Design the spring that carries part of the glass weight in a hand-cranked window regulator. It acts between a fixed post and a stud on the swinging arm.

The post is the datum: 12 mm across, with a 2.3 mm slot through it, 15 mm deep. The stud is 10 mm across and stands 55 mm from the post's axis. Seen from the post's free end, the slot at mid travel lies 88° clockwise from the line to the stud. The stud moves 40.35° each way, clockwise as the glass goes down, and lowering the glass must load the spring further. Parts above and below leave 15.4 mm of height, and the body must stay within 45 mm of the axis.

The heaviest glass puts 10.9 Nm on the arm. We want about half of that at mid travel, some pull left at the top, and no more than 9 Nm at the bottom. The door is damp. Make 20,000 a year.

A flat spiral suits a fixed centre and a stud that swings round it. The strip is spring steel, 15 mm wide to use the height and 2 mm thick to enter the slot. About five turns give some 500 mm of length and a rate of 206,000 × 10 / 500 = 4.1 Nm per radian. Wound 75° at mid travel, it gives about 5.4 Nm there, 2.5 at the top and 8.3 at the bottom.

The inner end runs straight across the post through the slot. The outer end leaves the coil as a straight tail and hooks round the stud with 0.4 mm of play. The hook's pull crowds the turns on one side, so they are wound off centre: 0.5 to 0.7 mm apart there when free, or 0.35 mm at mid travel if they wind up evenly, and wider opposite.

The program draws the spring free. Made to the shape that it has on the stud at mid travel, it would give nothing there and only 2.9 Nm at the bottom. So the turns are opened from that shape by 75°, evenly and with the strip's length kept. This puts the hook 75° further back round the post, anticlockwise seen from the post's free end, and at assembly it is wound clockwise onto the stud.

The strip is wound soft, because the bend beside the post has an inside radius of only 1.2 mm. It is then hardened, tempered and phosphated. Stress with the glass down is estimated at 1,230 MPa against a yield of about 1,500, so samples need a life test.

The part in FreeCAD (millimetres):

```python
"""Balance spring in its free shape; on the stud at mid travel it is wound 75 degrees.

The post's axis is z, its free end is on +z, and z = 0 is the middle of the strip's width.
"""

import FreeCAD as App
import Part
from FreeCAD import Vector
from math import asin, atan2, copysign, cos, degrees, radians, sin, tan

SPRING_STUD_AT = 55
POST_D = 12
SLOT_ANGLE = 92
SPRING_STUD_D = 10
STRIP_T, STRIP_W = 2, 15
OPEN_SIDE, OPEN_RADII = 130, (8, 10.5, 13.3, 16.8, 20.7)
CLOSE_R, CLOSE_PITCH, LAST_R = 10.3, 2.35, 21.5
INNER_BEND_R, HOOK_ANGLE, HOOK_LEG = 2.2, 130, 7
HOOK_PLAY, HOOK_PULL = 0.4, -45  # the hook is wider than its stud, and drawn against it this way
SPIRAL_PRELOAD = 75  # degrees wound in at mid travel


def polar(radius, angle):
    return Vector(radius * cos(radians(angle)), radius * sin(radians(angle)), 0)


SPRING_STUD = Vector(-SPRING_STUD_AT, 0, 0)


def spiral_path():
    """The strip's middle line at mid travel: its start, its heading, and moves (length) or (radius, degrees to the left)."""
    first_r, hook_r = OPEN_RADII[0], (SPRING_STUD_D + STRIP_T) / 2 + HOOK_PLAY
    skew = degrees(asin(INNER_BEND_R / (first_r - INNER_BEND_R)))
    moves = [(POST_D / 2 + INNER_BEND_R / tan(radians(skew)),), (INNER_BEND_R, -90 - skew),
             (first_r, OPEN_SIDE - (SLOT_ANGLE + 180 - skew))]
    radii = [r for k, wide in enumerate(OPEN_RADII) for r in (wide, CLOSE_R + k * CLOSE_PITCH)]
    moves += [((a + b) / 2, -180) for a, b in zip(radii, radii[1:])]
    span = SPRING_STUD + polar(HOOK_PLAY, HOOK_PULL) - polar(LAST_R - radii[-1], OPEN_SIDE)
    slant = asin((LAST_R + hook_r) / span.Length)
    heading = degrees(atan2(span.y, span.x) - slant) % 360
    moves += [(LAST_R, heading - OPEN_SIDE - 90), (span.Length * cos(slant),), (hook_r, HOOK_ANGLE), (HOOK_LEG,)]
    return polar(POST_D / 2, SLOT_ANGLE), SLOT_ANGLE + 180, moves


def free_moves(moves):
    """The moves before winding: the turns open by the preload, evenly along the strip, and keep their length."""
    turns = moves[2:-3]  # the bend beside the post, the tail and the hook keep their form
    total = sum(r * angle for r, angle in turns)  # negative, as the turns run clockwise
    opened = []
    for r, angle in turns:
        share = 1 + SPIRAL_PRELOAD * r / total
        opened.append((r / share, angle * share))
    return moves[:2] + opened + moves[-3:]


def left_of(at, heading):
    """The point on the strip's left face beside a point of its middle line."""
    return at + polar(STRIP_T / 2, heading + 90)


def draw_left_face(at, heading, moves):
    """Draw the strip's left face along the moves; also gives where the middle line ends, and its heading."""
    edges = []
    for size, *turn in moves:
        begin = left_of(at, heading)
        if turn:
            angle = turn[0]
            r = copysign(size, angle)  # negative when the centre is on the right
            centre = at + polar(r, heading + 90)
            middle = centre - polar(r - STRIP_T / 2, heading + 90 + angle / 2)
            at, heading = centre - polar(r, heading + 90 + angle), heading + angle
            edges.append(Part.Arc(begin, middle, left_of(at, heading)).toShape())
        else:
            at = at + polar(size, heading)
            edges.append(Part.LineSegment(begin, left_of(at, heading)).toShape())
    return edges, at, heading


def draw_end(at, heading):
    """Draw across the strip's end, from its left face to its right one."""
    return Part.LineSegment(left_of(at, heading), left_of(at, heading + 180)).toShape()


start, heading, moves = spiral_path()
moves = free_moves(moves)
moves_back = [(size, *(-angle for angle in turn)) for size, *turn in reversed(moves)]

# out along one face of the strip, across its end, and back along the other face
out, tip, heading = draw_left_face(start, heading, moves)
back, root, heading_back = draw_left_face(tip, heading + 180, moves_back)
outline = Part.Wire(out + [draw_end(tip, heading)] + back + [draw_end(root, heading_back)])
spring = Part.Face(outline).extrude(Vector(0, 0, STRIP_W))
spring.translate(Vector(0, 0, -STRIP_W / 2))

result = spring
Part.show(result)
```
